A wire clamp in a terminal block is worked by this screw, which turns in place while a threaded steel yoke climbs it. Heights are from the copper bar's top face, along the axis.

- The tip bears on the bar at 0.
- The yoke's thread is M3.5 x 0.6. It occupies 0.2 to 2.4 mm when open and 4.7 to 6.8 mm when shut.
- The plastic tower has a lip of 3.3 mm bore from 9.3 mm, flaring to 4.2 mm at 10.1 mm. Above it a 5.45 mm bore widens to 5.7 mm at the top, 18.6 mm.
- The screw goes in from above, once. Undone, it must push the yoke down and stay in the tower.
- A 0.8 x 4 mm blade drives it at 0.8 N m, and at up to 1.6 N m in careless hands.
- Its top stays at least 5 mm below the tower's mouth, for finger safety.
- Cabinet air, no lubrication; 4,000,000 a year.

At four million a year the shape has to come from heading and rolling, with no cutting beyond the slot. I use 23MnB4 wire, hardened: 1.6 N m puts about 390 MPa of shear in the 2.76 mm thread core. Zinc plating protects it.

The thread runs to 7.9 mm, past the yoke's highest position. Above it a cone swells to a 3.85 mm ridge, then drops squarely to a 3.1 mm neck. The cone lets the ridge snap down through the 3.3 mm lip. The square upper side catches on the way back after 0.2 mm, so further turning drives the yoke down. The neck turns in the lip with 0.1 mm a side.

The head, 5.2 mm across, is guided by the bore and wider than the 4 mm blade. It is 2.6 mm high with a slot 1 x 1.2 mm, and ends 5.7 mm below the mouth. A 0.4 mm chamfer on the tip starts the thread.

The part in build123d (millimetres):

```python
"""Clamping screw."""

from build123d import *

THREAD = 3.5
RIDGE_D, RIDGE_TOP, RIDGE_LAND, RIDGE_LEAD = 3.85, 9.1, 0.2, 0.3  # the cone over the thread, which keeps the screw captive
NECK_D, NECK_R, SHANK_L, POINT = 3.1, 0.2, 10.3, 0.4
HEAD_D, HEAD_H, SLOT_W, SLOT_H, SCREW_EDGE = 5.2, 2.6, 1, 1.2, 0.3

top, ridge = SHANK_L + HEAD_H, RIDGE_TOP - RIDGE_LAND
steps = [(0, 0), (THREAD, 0), (THREAD, ridge - RIDGE_LEAD), (RIDGE_D, ridge), (RIDGE_D, RIDGE_TOP), (NECK_D, RIDGE_TOP),
         (NECK_D, SHANK_L), (HEAD_D, SHANK_L), (HEAD_D, top), (0, top)]
with BuildPart() as screw:
    with BuildSketch(Plane.XZ) as half:
        Polygon([(d / 2, z) for d, z in steps], align=None)
        _, neck, thread, _, head = half.vertices().group_by(Axis.X)
        fillet(head, SCREW_EDGE)
        fillet(neck, NECK_R)
        chamfer(thread.sort_by(Axis.Y)[0], POINT)
    revolve(axis=Axis.Z)
    with Locations((0, 0, top)):
        Box(2 * HEAD_D, SLOT_W, 2 * SLOT_H, mode=Mode.SUBTRACT)

result = screw.part
```
